The vision computer sits in a sealed aluminium box and sheds 40 W through its base. Get that heat out through the box's 2 mm floor into the air below. The air reaches 40 °C; keep the outside of the floor below 60 °C.

Origin: the middle of the computer's base, x along the tractor, y across.
- Computer: 130 mm in x, 150 mm in y, with M5 threads at y = ±63 mm that can be reached through the floor.
- Fan below: 120 mm square, 38 mm deep, holes on a 105 mm square. It blows against whatever you design and needs something to hang from.
- Room: a shelf under the box has an opening from x = −76 to 210 mm and y = −130 to 77 mm, its corners rounded to 10 mm.

Dusty and wet. Five a year.

With a fan at hand, a comb of straight fins is enough. A 6063 section, which conducts well, is sawn to 140 mm and drilled.

The base is 6 mm thick and carries eleven fins, 2 mm thick and 27 mm deep. At 14 mm pitch the section is 142 mm wide, so it covers most of the computer's base and clears the shelf by 6 mm, and by 4 mm at the opening's rounded corner. The 12 mm gaps don't clog easily with dust and can be brushed out.

Fins and gaps offer about 0.10 m² to the air. At some 30 W/m²K in the fan's stream, 40 W raise it by 40 / (0.10 × 30) ≈ 13 K: about 53 °C on the hottest day, to be tested. This counts on thermal paste between sink and floor: 0.1 mm of air in a dry joint would add some 8 K and take the floor past 60 °C.

The pitch also suits the screws. At y = ±63 mm, 5.5 mm holes lie midway between fins, so M5 heads fit and clamp sink, floor and computer together. Four M4 threads on the fan's 105 mm square fall in gaps too, and long screws hang the fan from them.

The model, in build123d:

```python
"""Heat sink. Its flat face, at z = 0, lies against the floor's underside, 2 mm below the computer's base."""

import math
from build123d import *

SIDES = (-1, 1)  # right, left
FUSE_BOX_X = 1935
TRAY_UNITS = {"Fuse box": ((FUSE_BOX_X, -40), (50, 124, 70)), "Steering contactor": ((FUSE_BOX_X, 63), (50, 68, 60))}  # middle, and size
SINK_L = 140
SINK_BASE = 6
SINK_FINS = 11
FIN = (2, 27)
FIN_PITCH = 14
BOX_FAN_PITCH = 105
BOX_FAN_SCREWS = [(a * BOX_FAN_PITCH / 2, b * BOX_FAN_PITCH / 2) for a in SIDES for b in SIDES]
MODULES = {"Vision computer": ((-90, 30), (130, 150, 60)), "Satellite receiver": ((-90, -82), (110, 52, 36)), "Safety relay": ((25, 70), (44, 110, 80)), "Converter": ((90, 70), (60, 84, 32))}


def outline(corners):
    """A flat face through corners (x, y), or (x, y, radius) where they are rounded."""
    corners = corners[:: 1 if sum(a[0] * b[1] - a[1] * b[0] for a, b in zip(corners, corners[1:] + corners[:1])) > 0 else -1]
    points, parts = [Vector(*c[:2]) for c in corners], []
    for k, p in enumerate(points):
        a, b = (points[k - 1] - p).normalized(), (points[(k + 1) % len(points)] - p).normalized()
        if len(corners[k]) > 2:
            r, half = corners[k][2], math.acos(a.dot(b)) / 2
            parts.append([p + a * (r / math.tan(half)), p + (a + b).normalized() * (r / math.sin(half) - r), p + b * (r / math.tan(half))])
        else:
            parts.append([p])
    edges = []
    for part, following in zip(parts, parts[1:] + parts[:1]):
        edges += [Edge.make_three_point_arc(*part)] if len(part) > 1 else []
        edges += [Edge.make_line(part[-1], following[0])] if (following[0] - part[-1]).length > 1e-6 else []
    return Face(Wire(edges))


def holes(plane, places, d, depth):
    """Holes from a plane along its normal, or against it if depth is negative."""
    add([Solid.make_cylinder(d / 2, abs(depth), Plane(plane.from_local_coords(p), z_dir=plane.z_dir * depth)) for p in places], mode=Mode.SUBTRACT)


def sink_section():
    """Corners (y, z); the base's flat face lies at z = 0 and the fins hang down."""
    (thick, deep), corners = FIN, []
    for k in range(SINK_FINS):
        a, b = ((k - SINK_FINS // 2) * FIN_PITCH + s * thick / 2 for s in SIDES)
        corners += [(a, -SINK_BASE), (a, -SINK_BASE - deep), (b, -SINK_BASE - deep), (b, -SINK_BASE)]
    return [(corners[0][0], 0), *corners[1:-1], (corners[-1][0], 0)]


def module_screws(name):
    (x, y), (_, width, _) = (MODULES | TRAY_UNITS)[name]
    return [(x, y + s * (width / 2 - 12)) for s in SIDES]


(x, y), _ = MODULES["Vision computer"]
with BuildPart() as sink:
    extrude(Plane.YZ * outline(sink_section()), SINK_L / 2, both=True)
    holes(Plane.XY, [(a - x, b - y) for a, b in module_screws("Vision computer")], 5.5, -SINK_BASE)
    holes(Plane.XY, BOX_FAN_SCREWS, 4, -SINK_BASE)

result = sink.part
```
